- Lifts a vacuum valve's gate off its seat by pushing the hinge pin of its folding carriage away from the seat.
- Datum: that pin, 4.97 mm thick. Gate lugs stand 20 mm apart on it, and the gate's back is 5 mm from its axis.
- Front carriage: a bar starts 10.5 mm from the axis and is 7 mm wide. Its face away from the gate is 4.5 mm behind the axis, tilted 9.9°.
- Rear carriage: a 6.4 mm slot opens 17.1 mm from the axis. Its gate-side face lies 0.7 mm behind the axis. A link's eye fills the middle 11 mm of the slot's length.
- Shutting moves the pin 2.2 mm toward the seat and the slot 1.3 mm nearer; the bar tilts to 15.1°.
- Air pressure holds the gate with 11 N, and a baked seal may stick: provide at least 60 N.
- 2,500 cycles a year, 1e-8 mbar, 150 °C, no grease.
- 400 a year.

The free space is a short sleeve round the pin, so I use a torsion spring with a leg to each carriage half. Its feet press both halves toward the gate, and the coil pulls the pin the other way.

The gate's back is only 5 mm from the axis. A coil of 2 mm wire, 12 mm outside and 8 mm inside, hangs 1.5 mm off centre on the pin and clears the gate by 0.5 mm. Just over seven turns at 2.2 mm pitch take 18 mm of the 20 mm between the lugs, and the turns don't rub.

Wound about 60° when fitted, it gives 193,000 × 0.785 / 235 × 1.05 = 680 N·mm, a wire stress of about 860 MPa. Shut, it is about a fifth more. Hard-drawn 301 stands that and needs no plating in vacuum. I estimate 70 N of lift open and 85 N shut, to be tested after baking.

The legs leave from opposite ends of the coil, so the rear foot passes beside the link's eye. Each foot is bent to a 4 mm radius and runs on for 4 mm, so that it doesn't bear on a cut end alone. As the valve shuts, the rear foot tilts about 9° and its wire slides on the edge of the slot. That edge is square: round it to 0.5 mm, or it scores the wire.

The part in FreeCAD (millimetres):

```python
"""Return spring. Torsion spring round the central pin, which lifts the gate with 70 to 85 N: one foot hooks behind the front bar, one lies in the rear bar's slot.

Drawn as fitted in the open valve, already wound 60°: make it with the legs turned back by that angle in all, not each, their feet toward the gate.
The origin is on the coil's axis, at the front leg's end of the coil. The pin's axis is parallel to Z, 1.5 mm nearer the gate, which lies toward -Y; the front bar lies toward -X.
"""

from math import asin, atan2, cos, degrees, hypot, radians, sin, sqrt
import FreeCAD as App
import Part
from FreeCAD import Vector

SEAT_PROUD = 0.5
CASE_T = 38
WALL = 3
INNER_T = CASE_T - 2 * WALL
PIN_HOLE = 5
THICK = 6
SIDE_PLAY = 0.2
FORK_GAP = THICK + 2 * SIDE_PLAY
GATE_T = 4.4
GATE_X = 72
LIFT = 2.2
LUG_H = 5
KNUCKLE = 4.5
TOGGLE_L = 10.5
FRONT_L = 24.5
REAR_BAR = (7.5, 32.5)
FRONT_BAR = (-17.5, -10.5)
WHEEL_D = 31.4
WIRE = 2
COIL_R = 5
COIL_PITCH = 2.2
COILS = 7
FOOT_R = 4
FOOT_L = 4


def leg(long, side):
    return sqrt(long**2 - side**2)


def polar(start, length, angle):
    return start[0] + length * cos(radians(angle)), start[1] + length * sin(radians(angle))


AXLE_Y = (INNER_T - WHEEL_D) / 2
GATE_Y = -INNER_T / 2 + SEAT_PROUD + LIFT
PIVOT_Y = GATE_Y + GATE_T + LUG_H
RISE = AXLE_Y - PIVOT_Y
REAR_X = GATE_X + leg(TOGGLE_L, RISE)
FRONT_OPEN = degrees(asin(RISE / FRONT_L))


def spring_leg(reach, height):
    """Length and slope of a leg from the coil to a foot that lies on a face at this reach and height."""
    centre = (reach, height + WIRE / 2 - FOOT_R)
    length = leg(hypot(*centre), COIL_R + FOOT_R)
    return length, degrees(atan2(centre[1], reach) + atan2(COIL_R + FOOT_R, length))


COIL_OFF = COIL_R - (WIRE + PIN_HOLE) / 2  # the coil bears on the gate's side of the pin
COIL_Y = PIVOT_Y + COIL_OFF
FRONT_LEG = spring_leg(*polar((-FRONT_BAR[1], KNUCKLE), -COIL_OFF, 90 - FRONT_OPEN))
REAR_LEG = spring_leg(REAR_X + REAR_BAR[0] - GATE_X, -FORK_GAP / 2 - COIL_Y)
COIL_START = FRONT_OPEN + FRONT_LEG[1]
COIL_ANGLE = 360 * COILS + COIL_START + REAR_LEG[1]
COIL_H = COIL_PITCH * COIL_ANGLE / 360


def arm_points(length, slope, place):
    """Points of an arm from the coil to the tip of its foot; the middle three lie on the bend."""
    start = polar((0, 0), COIL_R, slope - 90)
    straight_end = polar(start, length, slope)
    centre = polar(straight_end, FOOT_R, slope - 90)
    bend_mid = polar(centre, FOOT_R, 90 + slope / 2)
    bend_end = polar(centre, FOOT_R, 90)
    tip = polar(bend_end, FOOT_L, 0)
    return [place.multVec(Vector(x, y, 0)) for x, y in (start, straight_end, bend_mid, bend_end, tip)]


def arm_edges(a, b, c, d, e):
    """Straight, bend and straight through five points."""
    return [
        Part.LineSegment(a, b).toShape(),
        Part.Arc(b, c, d).toShape(),
        Part.LineSegment(d, e).toShape(),
    ]


front_place = App.Placement(
    Vector(0, 0, 0),
    App.Rotation(Vector(0, 1, 0), 180) * App.Rotation(Vector(0, 0, 1), FRONT_OPEN),
)
rear_place = App.Placement(Vector(0, 0, COIL_H), App.Rotation())

# the path runs from the tip of the front foot to the tip of the rear foot
front = arm_points(*FRONT_LEG, front_place)[::-1]
rear = arm_points(*REAR_LEG, rear_place)
coil = Part.makeHelix(COIL_PITCH, COIL_H, COIL_R)
coil.rotate(Vector(0, 0, 0), Vector(0, 0, 1), -90 - COIL_START)
path = Part.Wire(arm_edges(*front) + coil.Edges + arm_edges(*rear))

profile = Part.Wire([Part.Circle(front[0], front[1] - front[0], WIRE / 2).toShape()])
spring = path.makePipeShell([profile], True, False)

result = spring
Part.show(result)
```
